- Job: hold a satellite receiver with compass on top of a thin mast on a spraying drone.
- Datum: the mast's upper end, z up along its axis.
- Mast: round tube, 9.525 mm outside, open at the top. Its upper 15 mm are free.
- Receiver: 42 g, flat round underside of 48 mm diameter, centred on the mast and square to it, at most 5 mm above the tube's end.
- The receiver's 3 mm cable drops straight down from its underside, 21.5 mm from the axis.
- Nothing magnetic near the compass.
- Landings at 2 g; rain, spray and daily hosing; sun.
- Yearly need: 2,000.

This is a cap with a table on it. Moulded PA6-GF30 is non-magnetic and light, and the shape draws straight out of a two-part mould.

The table is 36 mm across and 2.5 mm thick. A wider one would seat the receiver better but foul its cable. The cable's near side is 20 mm from the axis, so an 18 mm radius leaves 2 mm. The table is closed over the bore, which keeps rain out of the mast.

Below it a skirt reaches 10 mm down the tube, with a wall of 1.7 to 2 mm. Its bore is 9.59 mm at the top and 9.8 at the mouth. That taper is the mould's draft and also room for adhesive, while the tight end centres the head. The bore alone would let it tilt by about 1 degree, so the head is pushed home: the tube's end, cut square, bears on the table's underside and keeps it square. A small cone joins skirt and table, where a knock on the receiver bends the part most. The receiver is bonded on top.

The part in FreeCAD (millimetres):

```python
"""Mast head."""

import FreeCAD as App
import Part
from FreeCAD import Vector

MAST_D = 9.525


def turned(profile):
    """Revolves (radius, place along the axis) points about Z."""
    points = [Vector(r, 0, z) for r, z in profile]
    section = Part.Face(Part.makePolygon(points + [points[0]]))
    return section.revolve(Vector(0, 0, 0), Vector(0, 0, 1), 360)


def make_mast_head():
    return turned([(0, 2.5), (18, 2.5), (17.9, 0), (7.8, 0), (6.8, -1), (6.6, -10), (MAST_D / 2 + 0.14, -10), (MAST_D / 2 + 0.03, 0), (0, 0)])


result = make_mast_head()
Part.show(result)
```
